This cover closes the bow of an underwater vehicle above its pressure tube. Millimetres: x across, y aft from the port's front, z up from the tube's axis.

- Side frames: inner faces x ±87, outer ±99, tops z 58, front ends y 22.5. One M4 screw per side comes from outside at y 28, z 50.
- Port 171 across. Behind it a collar, 176 across, from y 12 to 22, pushes forward with up to 290 N, shared with a cowl below.
- Tube 165.1 across, but 163.5 from y 22 to 32, where 3 mm rubber lies on it from y 22.5.
- The next roof section starts at y 154: 198 wide, crown z 131, shoulders R69. Its groove, 3.3 deep, lies 1.3 to 3.3 inside the outline. It lifts this cover and, by the cover's M4 screws, half of the 17 kg vehicle.
- M5 tie rods at x ±48, z 92.
- Lamp pods: M5 at x ±104, z 80, on face y 4.
- Room for 125 mm of foam.
- M10 switch on the crown, y 108.
- Air must escape.
- One a year.

A single cover with this many fixings suits filament printing in ASA, which stands sun and salt water. I print it nose down, so that the foam bay opens upward.

The first 24.5 mm is left solid behind a sloping brow, because the rod and lamp inserts need depth there. Behind it the wall is 3 mm, and the bay is 125.5 mm long for the foam. A lip of 172 mm bore stands ahead of the 176 mm collar and catches its upper part by 2 mm, with 0.2 mm of end play.

At the rear a tongue 1.4 mm thick and 3 mm long enters the next section's groove, so the two lift together. Half the vehicle is 83 N; spread over the tongue's flat 60 mm, it bends the root by 6 MPa, against some 20 MPa between printed layers of ASA. Two legs reach down inside the frames, 0.2 mm clear, and take the M4 screws. The shoulders swell into ears round the lamp bolts and fade out by y 74. Two eyes in the nose and an anchor-shaped slot in the crown let the air out.

The model, in CadQuery:

```python
"""Bow roof."""

import cadquery as cq

SIDES = (1, -1)
PORT_T = 12
TUBE_L = 300
COLLAR_D = 176
COLLAR_T = 10
TUBE_Y = PORT_T + COLLAR_T
MID_Y = TUBE_Y + TUBE_L / 2
GLAND_HOLE = 10.2
END_PLAY = 0.2
FRAME_X, FRAME_T, FRAME_L = 87, 12, 299
FRAME_TOP = 58
HALF_W = FRAME_X + FRAME_T
FRAME_Y = MID_Y - FRAME_L / 2
SADDLE_R = 84.2
WALL = 3
ROOF_TOP, ROOF_R = 131, 69
NOSE_Y, BROW_Y, BROW_X = 4, 21, 60
SEAMS = (154, 234)
RIB_T = 4.5
FLOAT_T = 25
FLOAT_BAYS = (5, 3, 3)
FLOAT_PLAY = 0.5
BAY_STARTS = (SEAMS[0] - FLOAT_BAYS[0] * FLOAT_T - FLOAT_PLAY, SEAMS[0] + RIB_T, SEAMS[1] + RIB_T)
TIE_X = 48
TIE_Z = 92
LIP_L = 3
LIP_T = 1.4
ROOF_SCREW_Y, ROOF_SCREW_Z = 144, 50  # from the middle of the hull
EAR_X, EAR_Z, EAR_R, EAR_END, FLARE_END = 104, 80, 12, 38, 74
VENT_Y, PLUG_YS = 72, (108, 250)
PORT_ROOM = 172
INSERT_L = {3: 5, 4: 6, 5: 8}


def station(y):
    """The plane across the hull at y, with x to the right and z up; it looks toward the bow."""
    return cq.Workplane("XZ", origin=(0, y, 0))


def both(half):
    return [*half, *((-x, y) for x, y in reversed(half) if x)]


def outline(points, y):
    return cq.Wire.makePolygon([cq.Vector(x, y, z) for x, z in points], close=True)


def loft(*sections):
    return cq.Workplane(obj=cq.Solid.makeLoft(list(sections), True))


def insert_holes(seats, m, direction=1):
    """Holes for inserts, from the points on the seats' plane."""
    return seats.circle((m + 1) / 2).extrude(direction * (INSERT_L[m] + 2))


def arch(y0, y1, inset=0):
    """A length of the roof's section: a flat crown between two quarter rounds."""
    r = ROOF_R - inset
    return (
        station(y0)
        .moveTo(inset - HALF_W, FRAME_TOP)
        .vLineTo(ROOF_TOP - ROOF_R)
        .tangentArcPoint((r, r))
        .hLine(2 * (HALF_W - ROOF_R))
        .tangentArcPoint((r, -r))
        .vLineTo(FRAME_TOP)
        .close()
        .extrude(y0 - y1)
    )


def anchor(plane, depth):
    """An anchor-shaped vent, its crown on the origin and its shank along the plane's y."""
    return (
        plane.moveTo(0, 24).circle(24).extrude(-depth)
        .cut(plane.moveTo(0, 29).circle(25.5).extrude(-depth))
        .cut(plane.moveTo(0, 35).rect(60, 40).extrude(-depth))
        .union(plane.polyline([(-2.5, 2), (2.5, 2), (1.5, 28), (-1.5, 28)]).close().extrude(-depth))
        .union(plane.moveTo(0, 24).slot2D(28, 3).extrude(-depth))
    )


def saddle(y0, y1, d=2 * SADDLE_R):
    return station(y0).circle(d / 2).extrude(y0 - y1)


def ear_outline(side, y, swell=1):
    """The ear that swells from the roof's shoulder; swell 0 lies inside the roof."""
    full = [(BROW_X, 118), (80, 109), (EAR_X + 7, EAR_Z + 10), (EAR_X + EAR_R, EAR_Z),
            (EAR_X + 9, EAR_Z - 9), (HALF_W - 1, 63), (BROW_X, 63)]
    flush = [(BROW_X, 118), (78, 108), (91, 90), (94, 80), (96, 71), (HALF_W - 2, 63), (BROW_X, 63)]
    return outline([(side * x, z) for x, z in (full if swell else flush)], y)


brow = [(BROW_X, FRAME_TOP), (BROW_X, 78), (50, 95), (28, 110), (10, 114)]
crown = [(BROW_X, FRAME_TOP), (BROW_X, 100), (BROW_X - 1, 124), (HALF_W - ROOF_R, ROOF_TOP - 0.2)]

roof = arch(NOSE_Y, SEAMS[0])
for s in SIDES:
    roof = roof.union(loft(ear_outline(s, NOSE_Y), ear_outline(s, EAR_END), ear_outline(s, FLARE_END, 0)))

# the ears sweep forward from the brow
sweep_back = both([(EAR_X - EAR_R, NOSE_Y - 1), (EAR_X - EAR_R, NOSE_Y), (BROW_X, BROW_Y)])
roof = roof.cut(cq.Workplane("XY").polyline(sweep_back).close().extrude(ROOF_TOP + 1))
roof = roof.union(loft(outline(both(brow), NOSE_Y), outline(both(crown), BROW_Y)))
roof = roof.cut(arch(BAY_STARTS[0], BAY_STARTS[0] + SEAMS[0], WALL))

# The tongue that enters the next section's groove, so that the two lift together
lip_end = SEAMS[0] + LIP_L
roof = roof.union(arch(SEAMS[0], lip_end, WALL - LIP_T).cut(arch(SEAMS[0], lip_end, WALL)))
# a step marks the seam
step_y = SEAMS[0] - 0.8
roof = roof.cut(arch(step_y, SEAMS[0], -1).cut(arch(step_y, SEAMS[0], 0.6)))

# Two legs that reach down inside the side frames and take their screws.
leg_x = FRAME_X - 0.2
leg_bottom = ROOF_SCREW_Z - 8
for s in SIDES:
    roof = roof.union(
        cq.Workplane("XY", origin=(s * (60 + leg_x) / 2, FRAME_Y + 11 / 2, leg_bottom))
        .rect(leg_x - 60, 11)
        .extrude(FRAME_TOP - leg_bottom)
    )

# A lip round the port stands ahead of the front flange's collar, and keeps the flange in the tube.
roof = roof.cut(saddle(0, FRAME_Y, PORT_ROOM))
roof = roof.cut(saddle(PORT_T - END_PLAY, FRAME_Y, COLLAR_D + 1))
roof = roof.cut(saddle(FRAME_Y, SEAMS[0]))

# two eyes let the air out of the bow
for s in SIDES:
    roof = roof.cut(
        station(0)
        .polyline([(s * 62, 117), (s * 62, 99), (s * 84, 97)])
        .close()
        .extrude(-BAY_STARTS[0])
        .edges("|Y")
        .fillet(1.5)
    )
roof = roof.cut(anchor(cq.Workplane("XY", origin=(0, VENT_Y, ROOF_TOP)), WALL + 1))
roof = roof.cut(cq.Workplane("XY", origin=(0, PLUG_YS[0], ROOF_TOP)).circle(GLAND_HOLE / 2).extrude(-WALL))

ear_seats = station(NOSE_Y).pushPoints([(s * EAR_X, EAR_Z) for s in SIDES])
tie_seats = station(BAY_STARTS[0]).pushPoints([(s * TIE_X, TIE_Z) for s in SIDES])
roof = roof.cut(insert_holes(ear_seats, 5, -1)).cut(insert_holes(tie_seats, 5))
for s in SIDES:
    roof_seat = cq.Workplane("YZ", origin=(s * leg_x, MID_Y - ROOF_SCREW_Y, ROOF_SCREW_Z))
    roof = roof.cut(insert_holes(roof_seat, 4, -s))

result = roof
```
